- Protects a servo's lead where it leaves the case, and keeps a 20 N tug off the solder joints.
- Datum: the lead's centre line at the case's outer face.
- Lead: three cores of 1.1 mm side by side.
- Case wall: 0.85 mm thick, with a notch 2.4 mm high, 4.6 wide at the bottom and 4.9 at the top. A second case part closes it from above.
- Inside, screw columns leave 6.7 mm of width.
- Outside, it may reach 6 mm from the wall.
- The lead is bent by hand, often and in any direction.
- 50,000 a year.

The lead needs a soft support outside and a firm stop inside. TPU gives both in one moulding, and a blade in the mould leaves the 3.3 x 1.1 mm passage, into which the flat lead is bonded.

The neck is 0.9 mm long, to suit the wall, and 2.7 mm high in a 2.4 mm notch, so closing the case squeezes it on to the cores. Behind the wall a flange of 6 x 3.8 mm is too large for the notch and takes the pull. In front, the body is 5.6 x 2.8 mm, which covers the notch's leaning sides, and it runs 4.9 mm out so that the lead does not bend at the case's edge. The 20 N still has to be tested.

CAD program (build123d, mm):

```python
"""Strain relief. The origin is on the lead's centre line, 11.5 mm inside the case's outer face; +X points out of the case, +Z up."""

from build123d import *

LENGTH = 23
RELIEF_W = 5.6
RELIEF_H = 2.8
RELIEF_END = 16.4
RELIEF_R = 0.8
NECK_W, NECK_H, NECK_END, NECK_SQUEEZE = 4.6, 2.4, 10.6, 0.3  # the case squeezes the neck on to the lead
FLANGE_W, FLANGE_H, RELIEF_FLANGE = 6, 3.8, 0.8
CORE_D = 1.1

outside = LENGTH / 2
with BuildPart() as relief:
    with BuildSketch(Plane.YZ.offset(outside)):
        RectangleRounded(RELIEF_W, RELIEF_H, RELIEF_R)
    extrude(amount=RELIEF_END - outside)
    fillet(relief.edges().group_by(Axis.X)[-1], 0.5)
    with BuildSketch(Plane.YZ.offset(outside)):
        RectangleRounded(NECK_W, NECK_H + NECK_SQUEEZE, RELIEF_R / 2)
    extrude(amount=NECK_END - outside)
    with BuildSketch(Plane.YZ.offset(NECK_END)):
        RectangleRounded(FLANGE_W, FLANGE_H, RELIEF_R)
    extrude(amount=-RELIEF_FLANGE)
    with BuildSketch(Plane.YZ):
        SlotOverall(3 * CORE_D, CORE_D)
    extrude(amount=RELIEF_END, mode=Mode.SUBTRACT)

result = relief.part
```
